A cocked dart launcher is held by one small sliding part until a servo lifts it. Datum: bore axis; heights from it.
- Room: 19 wide, 3.5 long, floor at -13, roof at +15.3, its four corners, seen along the bore, rounded to a radius of 2. It must be able to rise 3.5.
- Slider: a tube, 15.8 outside, passing through the room, with a 12.9 dart inside. A notch 8.6 wide and 4.2 long cuts through the tube's top. The notch's rear edge pulls forward with 11 N.
- It must drop in by itself when the slider is pushed back, and hold without power.
- A spring of 5 diameter pushes down on the centreline with 2 N at rest and 2.4 N at 1.4 of lift; its lower end sits at +9.2.
- Release: a pin on the centreline rises 3 from -25.4, below a floor slot 5.8 wide. The servo can spare about 5 N.
- 2,000 shots, greased. 100 a year.

Friction decides here. The 11 N presses on two faces, tooth and seat, while the pin lifts. With greased acetal at about 0.1 that adds 2.2 N to the spring's 2.4, inside the 5 N allowed. The part is milled from sheet, which also suits its thin limbs.

It is a ring round the slider, 3 thick in 3.5 of room. The window has a radius of 8.3 and is 3.5 longer at the bottom, so that the ring can rise without touching the tube. At the top a hollow tooth reaches in to radius 6.65. That is a bite of 1.25, and still 0.2 clear of the dart.

The tooth is square behind, to hold, and ramped at 30 degrees in front, so that the slider lifts it on the way back. A tab 2.6 wide hangs to -25, just above the pin. The pin's 3 mm gives a lift of 2.6; about 1.4 lets go. Inside corners have a 1.25 radius for the cutter.

The model, in build123d:

```python
"""Catch. The bore axis runs along y at z = 16, so a height from the bore is z - 16; the muzzle lies toward -y."""

from math import radians, tan
from build123d import *

LOW = (Align.CENTER, Align.CENTER, Align.MIN)
GUN_Z1 = 33.1
BORE_Z = 16
ROOM_W = 19
ROOM_Z0 = 3
ROOM_Z1 = 31.3
ROOM_CORNER = 2
CATCH_Y = 19
CATCH_T = 3
SLIDER_D = 15.8
TOOTH_W, TOOTH_R, RAMP_ANGLE, CATCH_WINDOW_R, CATCH_LIFT, CATCH_SEAT_Z = 7, 6.65, 30, 8.3, 3.5, 25.2
CATCH_CORNER = 1.25
SCALLOP_Z = 6
WELL_DEPTH = 0.5
CATCH_TOP = ROOM_Z1 - CATCH_LIFT
WELL_TOP = ROOM_Z1 + WELL_DEPTH
TRIGGER_W = 2.6
TRIGGER_Z = -9
CATCH_SPRING = dict(wire=0.35, outer=5.0, active_coils=4, free_length=11.8, fitted_length=round(WELL_TOP - CATCH_SEAT_Z, 1))  # 2 N at rest


def across_y(y):
    """The plane at y, with x and z as its axes; its normal points forward, to -y."""
    return Plane.XZ.offset(-y)


def catch_outline():
    """The catch with its trigger and the seat of its spring, in x and z; inside corners are round for the cutter."""
    half, notch = ROOM_W / 2 - 0.15, CATCH_SPRING["outer"] / 2 + CATCH_CORNER
    with BuildSketch() as outline:
        with Locations((0, ROOM_Z0)):
            RectangleRounded(2 * half, CATCH_TOP - ROOM_Z0, ROOM_CORNER + 0.2, align=(Align.CENTER, Align.MIN))
            Rectangle(TRIGGER_W, ROOM_Z0 - TRIGGER_Z, align=(Align.CENTER, Align.MAX))
        fillet(outline.vertices().sort_by_distance((0, ROOM_Z0))[:2], CATCH_CORNER)
        with Locations((0, CATCH_SEAT_Z)):
            RectangleRounded(2 * notch, GUN_Z1, CATCH_CORNER, align=(Align.CENTER, Align.MIN), mode=Mode.SUBTRACT)
    return outline.sketch


def catch_window():
    """The catch's window round the slider, with the hollow tooth and a scallop on each side of it."""
    with BuildSketch() as window:
        with Locations((0, BORE_Z - CATCH_LIFT / 2)):
            SlotCenterToCenter(CATCH_LIFT, 2 * CATCH_WINDOW_R, rotation=90)
        with Locations((0, BORE_Z)):
            Rectangle(TOOTH_W + 2 * CATCH_CORNER, GUN_Z1, align=(Align.CENTER, Align.MIN), mode=Mode.SUBTRACT)
            Circle(TOOTH_R)
        with Locations(*[(s * (TOOTH_W / 2 + CATCH_CORNER), BORE_Z + SCALLOP_Z / 2) for s in (-1, 1)]):
            SlotCenterToCenter(SCALLOP_Z, 2 * CATCH_CORNER, rotation=90)
    return window.sketch


outline, window, slope = catch_outline(), catch_window(), tan(radians(RAMP_ANGLE))
with BuildPart() as catch:
    with BuildSketch(across_y(CATCH_Y + CATCH_T)):
        add(outline)
        add(window, mode=Mode.SUBTRACT)
    extrude(amount=CATCH_T)
    # The tooth is square behind, and ramped in front so that the slider lifts it when it is cocked
    with Locations(Plane((0, CATCH_Y, BORE_Z), z_dir=(0, 1, 0))):
        Cone(SLIDER_D / 2, SLIDER_D / 2 - CATCH_T * slope, CATCH_T, align=LOW, mode=Mode.SUBTRACT)

result = catch.part
```
